Please design the right front corner post of a TV cabinet, 1,500 a year, for heated rooms.

Datum: x = 0 on the leg's axis, outward positive; y = 0 at the front rails' face, rearward positive; z = 0 at the case's underside. The top sits at z = 486. The leg's axis is at y = 22.

- Front rails butt at x = -25: 8 mm dowels at y = 10.5 and 34.5, z = 15 and 475.
- Side rail at y = 47: 8 mm dowels at x = -4 and 14, z = 15.
- End panel at y = 47, outer face x = 25: 6 mm dowels at x = 17.5, z = 87, 247, 407.
- Shelf pin, 5 mm, 7.5 deep: x = -25, y = 30, z = 237.
- Leg: M8 bolt reaching z = 36.5, and a removable 6 mm dowel at x = 15.

Dowels project 13 mm (8 mm size) or 10 mm. A kick pulls the bolt with 1.5 kN; at least 10 mm of its thread must engage. Avoid a blank front.

The post joins four pieces and a leg, so it is solid pine, 50 mm square and 486 long, planed, routed and bored, with the grain upright.

No thread in wood should take 1.5 kN. A 12.2 mm cross bore from the rear, centred at z = 30, takes a 12 x 20 mm steel barrel nut. The bolt passes through all 12 mm of it and ends 0.5 mm beyond. The barrel bears on about 12 x 20 - 64 = 176 mm², so the wood sees 1,500 / 176 = 8.5 MPa along the grain. The 9 mm bolt hole runs 46 mm up, clear of the tip.

Dowel holes are 1 mm deeper than the dowels, to leave room for glue. The leg's dowel gets a 6.2 mm hole, so it comes out again.

The front stands 3 mm ahead of the rails, which turns any small misalignment into a deliberate step. A sunk field, 30 x 438 x 3 mm with 9 mm corners, gives the shadow, and the front edges are rounded to 1.5 mm.

The part in OpenSCAD (millimetres):

```openscad
// Right post. Here y = 0 is on the leg's axis, 22 mm behind the brief's datum; x and z are as in the brief.

$fn = 96;

WIDTH = 1450;
HEIGHT = 660;
LEG_H = 152;
TOP_T = 22;
OVERHANG = 25;
POST = 50;
PROUD = 3;  // the posts stand proud of the rails
PANEL_T = 15;  // shelves; the same board for ends and partitions
LOWER_H = 30;
UPPER_H = 22;
RAIL_W = 45;  // front to back
EASE = 1.5;  // radius on the edges of posts and doors
SIDE_X = WIDTH / 2 - OVERHANG;
LEG_X = SIDE_X - POST / 2;
END_X = SIDE_X - PANEL_T / 2;
POST_Y = POST / 2 - PROUD;
FLOOR_Z = LEG_H + LOWER_H;
TOP_Z = HEIGHT - TOP_T;
CASE_H = TOP_Z - LEG_H;
PANEL_H = TOP_Z - FLOOR_Z;
OPENING_H = PANEL_H - UPPER_H;
// sunk field in each post
FIELD_W = 30;
FIELD_END = 24;
FIELD_DEEP = 3;
FIELD_R = 9;
SHELF_PIN_D = 5;
SHELF_PIN_IN = 7.5;
FRONT_PIN_Y = 30;
SHELF_PIN_Z = (OPENING_H - PANEL_T - SHELF_PIN_D) / 2;
BOLT_HOLE = 9;
BARREL_L = 20;
BARREL_HOLE = 12.2;
BARREL_Z = 30;
POST_BORE = 46;
INDEX_X = 15;
INDEX_HOLE = 6.2;
FRAME_DOWEL = 8;
PANEL_DOWEL = 6;
function in_face(d) = d == FRAME_DOWEL ? 13 : 10;  // the rest goes into an end or edge
RAIL_DOWELS = [-12, 12];  // from the middle of a rail
SIDE_DOWEL_XS = [-4, 14];  // from the post's axis
EDGE_DOWEL_ZS = [for (k = [-1:1]) OPENING_H / 2 + k * 160];

eps = 0.01;

module bore(d, depth, points) {
    for (p = points)
        translate([p[0], p[1], -eps])
            cylinder(d = d, h = depth + eps);
}

module face_dowels(d, points) {
    bore(d, in_face(d) + 1, points);
}

// points are (y, z), bored towards +x
module inner() {
    translate([-POST / 2, 0, 0]) rotate([90, 0, 90]) children();
}

// points are (x, z), bored towards -y
module back() {
    translate([0, POST / 2, 0]) rotate([90, 0, 0]) children();
}

module field() {
    translate([0, FIELD_DEEP - POST / 2, CASE_H / 2])
        rotate([90, 0, 0])
            linear_extrude(FIELD_DEEP + eps)
                offset(r = FIELD_R)
                    square([FIELD_W - 2 * FIELD_R,
                            CASE_H - 2 * FIELD_END - 2 * FIELD_R], center = true);
}

module blank() {
    linear_extrude(CASE_H)
        hull() {
            for (side = [-1, 1])
                translate([side * (POST / 2 - EASE), EASE - POST / 2])
                    circle(r = EASE);
            translate([-POST / 2, 0])
                square([POST, POST / 2]);
        }
}

module post() {
    difference() {
        blank();
        field();
        inner() {
            face_dowels(FRAME_DOWEL, [for (k = RAIL_DOWELS, z = [LOWER_H / 2, CASE_H - UPPER_H / 2])
                                          [RAIL_W / 2 + k - POST_Y, z]]);
        }
        back() {
            face_dowels(FRAME_DOWEL, [for (x = SIDE_DOWEL_XS) [x, LOWER_H / 2]]);
            face_dowels(PANEL_DOWEL, [for (z = EDGE_DOWEL_ZS) [END_X - LEG_X, LOWER_H + z]]);
        }
        inner() bore(SHELF_PIN_D, SHELF_PIN_IN + 2, [[FRONT_PIN_Y - POST_Y, LOWER_H + SHELF_PIN_Z]]);
        back() bore(BARREL_HOLE, (POST + BARREL_L) / 2, [[0, BARREL_Z]]);
        // points are (x, y), bored upwards
        bore(BOLT_HOLE, POST_BORE, [[0, 0]]);
        bore(INDEX_HOLE, in_face(PANEL_DOWEL) + 1, [[INDEX_X, 0]]);
    }
}

post();
```
